A sprung pad holds the door down in front of the bits on a boring machine. This part hangs the pad's barrel from the gear head. Measure from the main spindle's axis and the flat top of the gear cover. The cover offers two M6 screws 29 mm forward, 36.5 mm to each side. A round neck 61 mm in diameter rises from the cover on the spindle's axis. The barrel is 38 mm in diameter, stands 57 mm forward, and its upper end is level with the cover's top, with an M8 thread in its centre. The pad's spring pushes the barrel up with as much as 75 N on every stroke. Yearly quantity: 400, for use in a dusty workshop.

The cover and the barrel's end lie in one plane, so a flat plate across both is enough, with no bends. I laser-cut it from 4 mm S235, tumble the edges and zinc plate it.

The plate is 90 mm wide over the cover screws and tapers forward to a round end that matches the 38 mm barrel. A 9 mm hole there takes the M8 screw from above, and the two cover holes are 6.6 mm. At the back a 63 mm diameter cut-out leaves 1 mm round the neck, so the plate can reach to both sides of it.

The spring's 75 N acts 28 mm in front of the cover screws: 2.1 N·m. Across the screw line, after the neck cut-out and the holes, 52 mm of width remains. Its modulus is 52 × 4² / 6 = 139 mm³, so the stress is 15 MPa. Most outer corners have a 6 mm radius.

The model, in FreeCAD:

```python
"""Bracket. Origin: on the main spindle's axis, in the cover's top; forward is -y."""

from math import cos, radians, sin
import FreeCAD as App
import Part
from FreeCAD import Vector

SIDES = (-1, 1)
CLEAR = {4: 4.5, 5: 5.5, 6: 6.6, 8: 9}  # clearance holes
SHEET = 4
WING_R = 6
COVER_SCREWS = [(s * 36.5, t * 29) for t in SIDES for s in SIDES]
NECK_D = 61
PRESS_OFF = 57
BRACKET_W = 90
BRACKET_HEEL = 14
BRACKET_KNEE = 33
BARREL_D = 38


def polar(r, angle):
    return r * cos(radians(angle)), r * sin(radians(angle))


x, y = polar(BARREL_D / 2, -40)
half = [(BRACKET_W / 2, -BRACKET_HEEL), (BRACKET_W / 2, -BRACKET_KNEE), (x, y - PRESS_OFF)]

points = [Vector(px, py, 0) for px, py in reversed(half)] + [Vector(-px, py, 0) for px, py in half]
nose = Part.Arc(points[-1], Vector(0, -PRESS_OFF - BARREL_D / 2, 0), points[0]).toShape()
outline = Part.Wire(Part.makePolygon(points).Edges + [nose])
plate = Part.Face(outline).extrude(Vector(0, 0, SHEET))
corners = [
    e
    for e in plate.Edges
    if e.BoundBox.ZLength > SHEET / 2 and abs(e.CenterOfMass.x) > BRACKET_W / 2 - 0.001
]
plate = plate.makeFillet(WING_R, corners)

openings = [
    Part.makeCylinder(NECK_D / 2 + 1, SHEET),
    Part.makeCylinder(CLEAR[8] / 2, SHEET, Vector(0, -PRESS_OFF, 0)),
]
for px, py in COVER_SCREWS[:2]:
    openings.append(Part.makeCylinder(CLEAR[6] / 2, SHEET, Vector(px, py, 0)))

result = plate.cut(openings)
Part.show(result)
```
